This piece joins the three legs of a folding table lamp and guides the column that carries the light. Datum: the lamp's vertical axis and the plane of the leg pivots.

- Three pivots, 120° apart and 40 mm from the axis, on 4 mm studs.
- A pair of slats straddles each pivot. Their inner faces are 21.6 mm apart, with a 0.8 mm washer on each side.
- Open, the slats reach in to 26.5 mm from the axis, measured along the leg. Their tops are level, 10 mm above the pivots.
- Legs swing 27°.
- A 14 mm tube slides through on the axis and must not rattle.
- An M5 dog-point screw engages the tube's keyway 22 mm above the pivots, directly over one leg.
- An M4 thumbscrew with a 17 mm knob clamps the tube away from the keyway.
- Load: 118 N down, shared by the legs.
- Indoor use, in plain view. 1,500 a year.

Three lugs, a plate and a tall collar in one piece suit a sand casting in brass CC754S. Cut from solid, most of the bar would be swarf.

The lugs are 20 mm wide, which leaves exactly the washers' room, and their cheeks are milled parallel. The lug ends have 2° of draft, and the inside corners have a 4.5 mm radius. The 52 mm plate stays clear of the slats' inner corners. Its top face is level with the slat tops.

A 13 mm plate and a 25 mm collar give the tube 38 mm of guidance. The bore is reamed to 14.29 mm, for 0.29 mm of play. The tightened thumbscrew presses the tube against the far side of the bore, so it cannot rattle in use. While the screw is slack, the tube can lean 0.4° either way.

The collar is 28 mm across, so its wall is 6.9 mm: nearly ten turns of M4 thread. The thumbscrew sits 90° round from the key, so it presses on plain tube. At 19 mm above the plate, its knob clears the top face by 10.5 mm.

The model, in FreeCAD:

```python
"""Hub. The plate's top face is at z = 0, 10 mm above the leg pivots; the collar stands on it."""

from math import cos, hypot, radians, sin, tan

import FreeCAD as App
import Part
from FreeCAD import Vector

HUB_PIVOT_R = 40
HUB_D, HUB_T, HUB_CORNER_R = 52, 13, 4.5
LUG_W, LUG_R, LUG_DROP, LUG_HOLE = 20, 8, 10, 4.2
COLLAR_D, COLLAR_H, SCREW_UP = 28, 25, 19
GUIDE_BORE = 25.4 * 9 / 16  # reamed
DRAFT, CHAMFER = 2, 0.5
KEY_D = 5
KEY_UP = 12
SCREW_D = 4
LEGS = (210, 330, 90)
SCREW_WAY = 180 - LEGS[0]  # from the first lug, which lies along +x here; on the lamp the hub is turned by LEGS[0], and the thumbscrew stands out to the left
KEY_AXIS = 90 - LEGS[0]

ORIGIN = Vector(0, 0, 0)
X, Y, Z = Vector(1, 0, 0), Vector(0, 1, 0), Vector(0, 0, 1)


def star(body_d, arm_w, reach, corner_r, depth):
    """A disc with three arms, seen from above."""
    plan = Part.makeCylinder(body_d / 2, depth, Vector(0, 0, -depth))
    arm = Part.makeBox(reach, arm_w, depth, Vector(0, -arm_w / 2, -depth))
    for a in (0, 120, 240):
        plan = plan.fuse(arm.rotated(ORIGIN, Z, a))
    plan = plan.removeSplitter()
    corners = [
        e
        for e in plan.Edges
        if e.BoundBox.ZLength > depth / 2
        and hypot(e.CenterOfMass.x, e.CenterOfMass.y) < reach
    ]
    return plan.makeFillet(corner_r, corners)


def hub_blank(stock=0):
    """The hub's plate and lugs before their cheeks are cut, with stock on the top face."""
    tip = HUB_PIVOT_R + LUG_R
    lean = tan(radians(DRAFT))
    side = -HUB_D / 2
    start, middle, end = [
        Vector(HUB_PIVOT_R + LUG_R * cos(radians(a)), side, -LUG_DROP + LUG_R * sin(radians(a)))
        for a in (-DRAFT, -(DRAFT + 110) / 2, -110)
    ]
    outline = Part.makePolygon([
        end,
        Vector(HUB_D / 2 + HUB_CORNER_R, side, -HUB_T),
        Vector(0, side, -HUB_T),
        Vector(0, side, stock),
        Vector(tip + (LUG_DROP + stock) * lean, side, stock),
        start,
    ])
    wire = Part.Wire([Part.Arc(start, middle, end).toShape()] + outline.Edges)
    lug = Part.Face(wire).extrude(Vector(0, HUB_D, 0))
    blank = lug
    for a in (120, 240):
        blank = blank.fuse(lug.rotated(ORIGIN, Z, a))
    return blank.removeSplitter()


hub = hub_blank().common(star(HUB_D, LUG_W, 2 * HUB_PIVOT_R, HUB_CORNER_R, 2 * HUB_T))

collar = Part.makeCylinder(COLLAR_D / 2, COLLAR_H)
collar = collar.makeChamfer(CHAMFER, [e for e in collar.Edges if e.BoundBox.ZMin > COLLAR_H / 2])
hub = hub.fuse(collar).removeSplitter()

bore = Part.makeCylinder(GUIDE_BORE / 2, 2 * HUB_T + COLLAR_H, Vector(0, 0, -2 * HUB_T))
countersink = Part.makeCone(
    GUIDE_BORE / 2, GUIDE_BORE / 2 + CHAMFER, CHAMFER, Vector(0, 0, COLLAR_H - CHAMFER)
)
hub = hub.cut(bore).cut(countersink)

lug_hole = Part.makeCylinder(LUG_HOLE / 2, 2 * LUG_W, Vector(HUB_PIVOT_R, -LUG_W, -LUG_DROP), Y)
for a in (0, 120, 240):
    hub = hub.cut(lug_hole.rotated(ORIGIN, Z, a))

for way, up, d in ((SCREW_WAY, SCREW_UP, SCREW_D), (KEY_AXIS, KEY_UP, KEY_D)):
    cross_hole = Part.makeCylinder(d / 2, COLLAR_D, Vector(0, 0, up), X)
    hub = hub.cut(cross_hole.rotated(ORIGIN, Z, way))

result = hub.removeSplitter()
Part.show(result)
```
